A chromed rod of 19.94 mm slides 50.5 mm through the front collar of an air cylinder, usually at 135 mm/s and at 500 mm/s at most, and this bearing guides it with up to 155 N sideways. It sits in a 23 mm seat, 13.5 mm deep, in an aluminium casting, and must stay below the seat's mouth because the piston strikes the face there. It is greased once at assembly and then left alone; 3,000 are needed a year.

Grease for life and a hard chromed rod suit phosphor bronze, turned from bar with bore, groove and outside in one chucking so that they run true.

The length is 13 mm, which leaves 0.5 mm to the mouth of the seat, so the piston never touches it. A groove 2 mm wide and 20.8 mm across in the middle of the bore stores grease. With groove and chamfers taken off, about 10.2 mm of length bears: 155 / (20 × 10.2) = 0.76 MPa, a light load for bronze.

The outside is 23.07 mm, a press fit that needs no other fastening. Pressing closes the bore, so it is turned to 20.04 mm and ends near 20.00, which leaves the rod about 0.06 mm of play. Chamfers of 0.4 mm at both ends lead the bush into its seat and the rod into the bush.

The part in CadQuery (millimetres):

```python
"""Bush."""

import cadquery as cq

BREAK = 0.4
BUSH_D = 23
BUSH_L = 13
BUSH_PRESS = 0.07
BUSH_BORE = 20.04  # closes to 20 as the bush is pressed in
GREASE_GROOVE_D, GREASE_GROOVE_W = 20.8, 2

bush = (
    cq.Workplane("XY")
    .circle((BUSH_D + BUSH_PRESS) / 2)
    .circle(BUSH_BORE / 2)
    .extrude(BUSH_L)
    .edges("%CIRCLE")
    .chamfer(BREAK)
)
groove = cq.Workplane("XY", origin=(0, 0, BUSH_L / 2)).cylinder(
    GREASE_GROOVE_W, GREASE_GROOVE_D / 2
)

result = bush.cut(groove)
```
